- An X-ray beam leaves upward through this cover, which closes the top of a tube housing and passes any push on to collision switches.
- Datum: plane of the four switch tops, centred on the beam.
- Switches: M6 threads on both centrelines, 125 mm from the middle; each trips at 20 N from any side. The cover must be able to sink 10 mm.
- Housing rim: about 355 mm square with large rounded corners, 76 mm below the datum; soft foam fills the gap up to this cover.
- Beam window: 140 mm square, free of metal.
- Wiped with disinfectant; blood and contrast agent may drip on it. Any plastic must be flame-retardant.
- 150 pieces a year.

The cap must be light, free of metal in the beam and easy to wipe. A 3 mm shell of ABS V0 does that. It weighs about 0.6 kg, so each switch carries only 1.5 N against its 20 N trip force.

At this volume I thermoform it over its inside, which needs one simple tool and makes the faces on the switches the accurate ones. The sides lean by 12°, so it leaves the tool easily and liquid runs off. A 26 mm radius softens the top edge for people who bump into it.

The open edge is 356 mm square, in line with the housing. It ends 62 mm below the switch tops. That leaves 14 mm to the rim, and 4 mm when the cap has sunk by 10 mm.

Four 6.6 mm holes lie outside the beam window. The shell is painted after drilling.

CAD program (CadQuery, mm):

```python
"""Tube cap. z points up along the beam; the datum, the plane of the switch tops, lies at z = -353."""

import math
import cadquery as cq

CLEAR = {3: 3.4, 4: 4.5, 5: 5.5, 6: 6.6, 8: 9, 10: 11, 12: 13.5, 16: 17.5, 20: 22}  # ISO 273, medium
WALL = 3
CAP_HALF, CAP_CORNER, CAP_Z, CAP_MOUNTS = 178, 80, (-415, -350), [(-125, 0), (0, 125), (125, 0), (0, -125)]
DRAFT = 12


def cap_form(inset=0):
    """The drafted, rounded block of the cap, with every face but the foot moved in by inset."""
    side = inset / math.cos(math.radians(DRAFT))
    width = 2 * (CAP_HALF + 3 - side)
    foot, top = CAP_Z[0] - 15, CAP_Z[1] - inset
    profile = cq.Sketch().rect(width, width).vertices().fillet(CAP_CORNER + 3 - side)
    return (
        cq.Workplane("XY", origin=(0, 0, foot))
        .placeSketch(profile)
        .extrude(top - foot, taper=DRAFT)
        .faces(">Z")
        .edges()
        .fillet(26 - inset)
    )


# A formed cover, trimmed at its rim
trim = cq.Workplane("XY", origin=(0, 0, CAP_Z[0])).box(400, 400, 100, centered=(True, True, False))
cap = cap_form().cut(cap_form(WALL)).intersect(trim)

mounts = (
    cq.Workplane("XY", origin=(0, 0, CAP_Z[1] - WALL - 1))
    .pushPoints(CAP_MOUNTS)
    .circle(CLEAR[6] / 2)
    .extrude(WALL + 2)
)
cap = cap.cut(mounts)

result = cap
```
